At the front of a four-wheeled indoor robot, this rail ties three lengthwise bars, 20 mm square, to both front wheel brackets and carries the deck's front edge, flush with the bars' tops. From its middle, x along it and y to the rear: the bars butt against its rear side at x = 0 and ±245, with angle brackets screwed to that side by M5 at x = −217, −28 and 217; wheel brackets 68 × 60 mm lie beneath, outer faces at x = ±255, each with a tongue 6 wide and 1.2 high along y = 0 and M5 holes at y = ±20, 31 and 51 mm in from the outer face; deck screws come down at y = −20, x = 0 and ±154.2. Each wheel pushes up with 60 N, up to 57 mm outside its bracket's outer face, and ten rails are needed a year.

Every screw here lies on one of a few straight lines, so a slotted profile can take them all with nuts and no drilling. I choose 6063-T6 profile, 20 × 60 mm, sawn to 510 mm, so that its ends are flush with the wheel brackets' outer faces, and anodised.

Its three lower slots lie at y = −20, 0 and 20. The outer two take the brackets' screws. The middle one, 6.2 mm open, guides the 6 mm tongue and so squares the axle. On top, the front slot takes the deck's screws, and the one in the rear side takes the angle brackets.

Strength doesn't decide the size. At worst the whole load comes down at the middle bar, and each wheel's 60 N acts up to 312 mm from it, which makes 18.7 N m. Over a section modulus of about 1.8 cm³ that is about 10 MPa, and 6063-T6 yields at about 170 MPa. The 60 mm width comes from the bracket and the 20 mm height from the bars.

The model, in build123d:

```python
"""End rail. It is drawn along z, from its end at the brief's x = -255; here x points to the rear and y up."""

from build123d import *

SERIES_20 = dict(size=20, slot=6.2, lip=1.6, room=5.5, side=1.7, deep=6.1, core=4.2)
PROFILE_R = 1.5
FRAME_W = 510


def profile_section(series, cells=1):
    """Section of a slotted profile, cells squares wide."""
    half, mouth, room = series["size"] / 2, series["slot"] / 2, series["room"]
    under, floor = half - series["lip"], half - series["deep"]
    knee = under - series["side"]
    flank = [(mouth, half + 1), (mouth, under), (room, under), (room, knee), (room - knee + floor, floor)]
    slot = flank + [(-x, y) for x, y in reversed(flank)]
    centres = [series["size"] * (k - (cells - 1) / 2) for k in range(cells)]
    with BuildSketch() as section:
        RectangleRounded(cells * series["size"], series["size"], PROFILE_R)
        for x, angles in [(x, (0, 180)) for x in centres] + [(centres[0], (90,)), (centres[-1], (270,))]:
            with Locations(*[Location((x, 0), angle) for angle in angles]):
                Polygon(*slot, align=None, mode=Mode.SUBTRACT)
        with Locations(*[(x, 0) for x in centres]):
            Circle(series["core"] / 2, mode=Mode.SUBTRACT)
        quarter = [(6.1, 2.7), (2.9, 5.9), (2.9, 8.3)]  # the hollow between two cells
        upper = quarter + [(-x, y) for x, y in reversed(quarter)]
        for x in centres[1:]:
            with Locations((x - half, 0)):
                Polygon(*upper, *[(-u, -v) for u, v in upper], align=None, mode=Mode.SUBTRACT)
    return section.sketch


series = SERIES_20
length = FRAME_W
cells = 3

section = profile_section(series, cells)
with BuildPart() as part:
    extrude(section, amount=length, dir=(0, 0, 1))

result = part.part
```
